This part holds an upright plate square to the end of a walking robot's deck. From its outer corner, where the deck's top meets the plate's inner face, the deck has M3 holes 8 mm inward on the middle line and 15 mm inward at ±7 mm, while the plate has four M3 holes on a 14 mm circle, above, below and to each side of a 7 mm hole that is centred 22.5 mm up. Under the deck a leg bracket begins 19 mm inward and leaves no room for a nut, and on top the heads of the leg's screws begin 36 mm inward; in a fall the robot's 7.7 N may push sideways on the plate 52 mm above the deck, and 2,000 pieces are needed a year.

A push of 7.7 N at 52 mm makes 400 N mm at the deck. I bend the part once from 2 mm 5052-H32, 22 mm wide. At the first deck screw 18.6 mm of width remains, so the stress is 400 / 12.4 = 32 MPa, against a yield near 190 MPa.

Both legs end in a half circle round their hole pattern, which puts the foot's end 26 mm inward, clear of the screw heads at 36 mm, and the top 33.5 mm up. The foot has the same full circle of four holes as the upright. Its innermost hole, at 22 mm, lies over the leg bracket and stays empty.

The hole 8 mm from the corner has its edge only 2.3 mm from the bend, which would pull it oval, so it is drilled after bending. All screw holes are 3.4 mm, to take up the bend's tolerance. The finish is black anodising.

The model, in CadQuery:

```python
"""Angle. The heel lies on the y axis, the foot runs to -x."""

import cadquery as cq

M3_FREE = 3.4
HOLE_CIRCLE = 14
DIAMOND = [(HOLE_CIRCLE / 2 * c, HOLE_CIRCLE / 2 * s) for c, s in ((1, 0), (0, 1), (-1, 0), (0, -1))]
CENTRE_HOLE = 7
ANGLE_T, ANGLE_W, ANGLE_FOOT, ANGLE_RISE = 2, 22, 15, 22.5  # foot, rise: from the heel to the two hole circles

# bent sheet, with both legs overlong
angle = (
    cq.Workplane("XZ")
    .moveTo(-2 * ANGLE_W, 0)
    .lineTo(-2 * ANGLE_T, 0)
    .tangentArcPoint((0, 2 * ANGLE_T), relative=False)
    .lineTo(0, 2 * ANGLE_W)
    .lineTo(-ANGLE_T, 2 * ANGLE_W)
    .lineTo(-ANGLE_T, 2 * ANGLE_T)
    .tangentArcPoint((-2 * ANGLE_T, ANGLE_T), relative=False)
    .lineTo(-2 * ANGLE_W, ANGLE_T)
    .close()
    .extrude(ANGLE_W / 2, both=True)
)

# round ends
foot_outline = cq.Workplane("XY").slot2D(2 * ANGLE_FOOT + ANGLE_W, ANGLE_W).extrude(2 * ANGLE_W, both=True)
rise_outline = cq.Workplane("YZ").slot2D(2 * ANGLE_RISE + ANGLE_W, ANGLE_W, 90).extrude(2 * ANGLE_W, both=True)

# holes
foot_holes = (
    cq.Workplane("XY", origin=(-ANGLE_FOOT, 0, 0))
    .pushPoints(DIAMOND)
    .circle(M3_FREE / 2)
    .extrude(ANGLE_T)
)
rise_holes = (
    cq.Workplane("YZ", origin=(0, 0, ANGLE_RISE))
    .circle(CENTRE_HOLE / 2)
    .pushPoints(DIAMOND)
    .circle(M3_FREE / 2)
    .extrude(-ANGLE_T)
)

result = angle.intersect(foot_outline).intersect(rise_outline).cut(foot_holes).cut(rise_holes)
```
